- The operator of a pipetting robot must see the needle, and must open the head's front by hand to unscrew it. This part is the sliding pane.
- Datum: middle of the pane's lower edge when closed; y up.
- Cover in front: opening 45 mm wide, from y 4 to 134.
- Guide behind the cover: groove 50.6 mm wide and 2.4 mm deep, with a stop at y 239. Travel is 100 mm.
- Two foam strips in the guide press on the pane's side edges from y 112 to 128 and must bear on it in every position.
- A metal plate behind the pane has M3 threads at (-12, 27), (12, 27) and (0, 8). A finger grip in front shares the last one.
- Hand force: about 5 N.
- Cleaning: 70% ethanol, at 10 to 40 °C.
- 60 a year.

A clear flat pane with three holes is quickest to cut by laser from 2 mm acrylic sheet, with no tooling.

At 50 mm wide it overlaps the opening by 2.5 mm on each side and has 0.6 mm of play in the groove. The 2 mm thickness leaves 0.4 mm, which the foam strips take up. Cast sheet sold as 2 mm can be from 1.4 to 2.6 mm thick. Over 2.4 mm it would jam. The strips stand 0.7 mm into the groove, so under 1.7 mm they would not touch the pane, and it would not stay open. So measure the sheet and use only 1.9 to 2.3 mm.

The height is 139 mm. Closed, the pane covers the opening with 4 mm to spare below and 5 mm above. Raised by 100 mm, its top meets the stop at 239 mm. Its lower edge is then at 100 mm, still below the foam strips, so friction holds it open. That leaves 96 mm of the opening free for the hand.

The holes are 3.4 mm, so the M3 screws pass freely and thread into the metal plate, not into the acrylic. The lowest hole keeps 6.3 mm of material to the edge.

Ethanol can craze acrylic, above all round clamped holes and along laser-cut edges, where the heat leaves stress. Every pane is therefore annealed after cutting: 2 hours at 80 °C, lying flat, then cooled slowly. Whether annealed panes withstand the ethanol has to be tested with the real cleaning routine.

The model, in FreeCAD:

```python
"""Window."""

import FreeCAD as App
import Part
from FreeCAD import Vector

CLEAR = {2: 2.4, 3: 3.4, 4: 4.5, 5: 5.5, 6: 6.6}  # clearance holes, by screw size

PANE_T = 2
PANE_H = 139
PANE_SCREWS = [(-12, 27), (12, 27)]
GRIP_SCREW = (0, 8)


def holes(points, d, depth):
    return [Part.makeCylinder(d / 2, depth, Vector(x, y, 0)) for x, y in points]


def plate(x0, x1, y0, y1, thickness, radius=3):
    box = Part.makeBox(x1 - x0, y1 - y0, thickness, Vector(x0, y0, 0))
    corners = [e for e in box.Edges if abs(e.CenterOfMass.z - thickness / 2) < 1e-6]
    return box.makeFillet(radius, corners)


part = plate(-25, 25, 0, PANE_H, PANE_T, 1)
part = part.cut(holes(PANE_SCREWS + [GRIP_SCREW], CLEAR[3], PANE_T))

result = part
Part.show(result)
```
